In the base of a laboratory machine, a 24 V power supply of 480 g has to be removable through a window in the front wall, together with whatever it stands on. The supply is 159 mm wide, 97 mm deep and 30 mm high, with four M3 threads, 4.5 mm deep, in its underside at 117 x 77 mm.

It stands on a flat tray. Take as datum the midpoint between two M4 studs, 70 mm apart and parallel to the front, which rise 10 mm from the tray and take thumb nuts 16 mm across. The supply's middle lies 60 mm behind the datum. The tray is 2 mm thick and has 8 mm holes under the four threads. The frame's edge, 11 mm in front of the datum, stands 2 mm above the tray. The window reaches 10 mm left and 310 mm right of the datum, from 12 to 63 mm above the tray. The machine stands still in room air. We need 100 a year.

The supply only has to be held down and drawn out, so a flat sheet is enough. I laser cut it from 1.5 mm aluminium, 159 x 118.5 mm, with no bends. It is as wide as the supply and ends flush with its back.

At the front it runs 10 mm past the studs, so the 16 mm nuts bear fully on it, and 3.5 mm remains between nut and supply. The frame's edge is 1 mm ahead of the plate, more than the 0.75 mm that the stud holes let it move. The stud holes are 5.5 mm: with 0.75 mm of play all round, the plate drops over both studs without being aimed. The rear edge simply rests on the tray.

Four 3.4 mm holes take M3 x 5 button screws from below. They reach 3.5 mm into the 4.5 mm threads, and their heads disappear in the tray's holes. Lifted over the sill and moved 75 mm right, plate and supply, 31.5 mm high, pass the 51 mm window. The corners are rounded to 4 mm.

The model, in build123d:

```python
"""Supply plate. The datum between the studs lies at x = -150, y = -233; y points to the rear, and z = 0 is the tray's top."""

from build123d import *

SUPPLY_AT, SUPPLY, SUPPLY_HOLES = (-150, -173), (159, 97, 30), (117, 77)
SLED_T, SLED_EDGE, SLED_STUD_IN, SLED_STUD_PITCH = 1.5, 243, 10, (70, 156)  # of the two pitches, the first is this plate's
UP = (0, 0, 1)
UNDER = (Align.CENTER, Align.CENTER, Align.MAX)
CLEAR = {2.5: 2.9, 3: 3.4, 4: 4.5, 5: 5.5, 6: 6.6, 8: 9, 10: 11}
CUT = Mode.SUBTRACT


def facing(way, points):
    """Places at the points, with z pointing the given way."""
    return [Plane(origin=p, z_dir=way).location for p in points]


def level(points, z, way=UP):
    return facing(way, [(x, y, z) for x, y in points])


def grid(dx, dy, at=(0, 0)):
    return sorted({(at[0] + i * dx / 2, at[1] + j * dy / 2) for i in (-1, 1) for j in (-1, 1)})


def row(middle, pitch, count):
    return [middle + pitch * (k - (count - 1) / 2) for k in range(count)]


def holes(places, d, depth):
    with Locations(*places):
        Cylinder(d / 2, depth, align=UNDER, mode=CUT)


def plate(outline, z, radius=0):
    with BuildSketch(Plane.XY.offset(z[0])) as shape:
        Polygon(*outline, align=None)
        if radius:
            fillet(shape.vertices(), radius)
    extrude(shape.sketch, amount=z[1] - z[0], dir=UP)


SUPPLY_SCREWS = grid(*SUPPLY_HOLES, SUPPLY_AT)
SUPPLY_STUDS = grid(SLED_STUD_PITCH[0], 0, (SUPPLY_AT[0], SLED_STUD_IN - SLED_EDGE))


def sled(x, y, studs):
    plate([(x[0], y[0]), (x[1], y[0]), (x[1], y[1]), (x[0], y[1])], (0, SLED_T), 4)
    holes(level(studs, SLED_T), CLEAR[5], SLED_T)


with BuildPart() as supply:
    sled(row(SUPPLY_AT[0], SUPPLY[0], 2), (-SLED_EDGE, SUPPLY_AT[1] + SUPPLY[1] / 2), SUPPLY_STUDS)
    holes(level(SUPPLY_SCREWS, SLED_T), CLEAR[3], SLED_T)

result = supply.part
```
